The main breaker and the charge socket sit in a 2 mm aluminium side panel of an outdoor robot. The panel is too thin for a plug worked daily by gloved hands, and the breaker's rocker stands out where people brush past. Design a piece for the panel's outside that deals with both. 300 a year.

Heights are above the deck, widths from the common centreline.

- Breaker: behind the panel, centred at 84 mm. Its rocker needs 21 x 39 mm and stands 8 to 11 mm above the breaker's face. Two M4 screws, 27 mm above and below.
- Socket: outside, centred at 141 mm. Flange 56 x 38 mm, body 26 x 20 mm, M4 screws 22 mm to either side.
- A lid's drip edge hangs down to 168 mm.

A flat plate is enough, if its thickness suits the rocker. With the 2 mm panel, 6 mm brings the surface to 8 mm above the breaker's face. The rocker's low end is then flush and its high end stands only 3 mm proud, so a passing sleeve is less likely to trip it.

The same 6 mm stiffens the panel round the socket. At 104 x 130 mm the plate spreads the plug's push well beyond the socket's flange. It can't spread the pull so far, since its free edges would only lift off the panel: that load enters the panel at the screws, mostly the socket's own two. It ends at 166 mm, just under the drip edge, and its corners are rounded to 6 mm.

The cut-outs are 21 x 39 mm for the rocker and 27 x 21 mm for the socket's body, with four 4.5 mm holes. The devices' own screws clamp plate and panel together, so it needs no others. In 5052 aluminium, like the panel, it is simply laser-cut.

The part in CadQuery (millimetres):

```python
"""Switch plate."""

import cadquery as cq

CLEAR = {3: 3.2, 4: 4.5, 5: 5.5, 6: 6.6, 8: 9, 10: 11}  # clearance holes
ARM = 6
SWITCH_PLATE = (104, 36, 166)
BREAKER_H = 84
SOCKET_H = 141
BREAKER_SCREWS, SOCKET_SCREWS = 54, 44


def patch(x0, x1, y0, y1, radius):
    return (
        cq.Workplane("XY")
        .center((x0 + x1) / 2, (y0 + y1) / 2)
        .rect(x1 - x0, y1 - y0)
        .extrude(ARM)
        .edges("|Z")
        .fillet(radius)
    )


def switch_cutouts():
    """For the breaker's rocker and the charge socket, about the middle of the plate at deck level."""
    breaker = patch(-21 / 2, 21 / 2, BREAKER_H - 39 / 2, BREAKER_H + 39 / 2, 2)
    socket = patch(-27 / 2, 27 / 2, SOCKET_H - 21 / 2, SOCKET_H + 21 / 2, 2)
    screws = (
        cq.Workplane("XY")
        .pushPoints([
            (0, BREAKER_H - BREAKER_SCREWS / 2),
            (0, BREAKER_H + BREAKER_SCREWS / 2),
            (-SOCKET_SCREWS / 2, SOCKET_H),
            (SOCKET_SCREWS / 2, SOCKET_H),
        ])
        .circle(CLEAR[4] / 2)
        .extrude(ARM)
    )
    return breaker.union(socket).union(screws)


width, low, high = SWITCH_PLATE
result = patch(-width / 2, width / 2, low, high, 6).cut(switch_cutouts())
```
